A food cabinet stands on four of these, and a robot drives in between them.

- Datum: the floor.
- Top: welded under a steel frame tube, 60 mm wide, whose underside is 279 mm up.
- Bottom: stands in a pocket 47 mm square with 6 mm corner radii, whose floor is 25 mm up. A threaded plate for the foot is to be welded inside the lower end.
- Load: the laden cabinet weighs 160 kg. If it is shoved until it stands on two legs, each takes 785 N downward and about 390 N sideways at the floor.
- The pocket must still slip on after welding and painting.
- Floors are mopped daily.
- Yearly need: 1,200.

A closed tube resists a shove from any side and has room for the foot's plate inside. Standard square steel tube, 45 x 45 x 3 mm with 6 mm corners, needs only a saw cut at 254 mm, from the pocket's floor up to the frame.

In the 47 mm pocket it has 1 mm of play all round. That takes up the tube's tolerance, the pull of the welds and the paint.

The worst shove bends it at the frame with 390 N × 279 mm = 109 N m. On a section modulus of about 6,100 mm³ that is 18 MPa, far below the steel's 235 MPa, so the section is much stronger than it needs to be. The 3 mm wall gives the welds at both ends enough metal. The leg is powder coated together with the welded frame.

The model, in build123d:

```python
"""Leg. z = 0 is its lower end, 25 mm above the floor."""

from build123d import *

FRAME_Z = 279
LEG_W = 45
LEG_R = 6
FOOT_H = 17
LEG_WALL = 3
LEG_FLOOR = 8
LEG_Z = FOOT_H + LEG_FLOOR
CUT = Mode.SUBTRACT


def tube_section(w, h, wall, r, plane):
    with BuildSketch(plane) as section:
        RectangleRounded(w, h, r)
        RectangleRounded(w - 2 * wall, h - 2 * wall, r - wall, mode=CUT)
    return section.sketch


with BuildPart() as leg:
    extrude(tube_section(LEG_W, LEG_W, LEG_WALL, LEG_R, Plane.XY), amount=FRAME_Z - LEG_Z)

result = leg.part
```
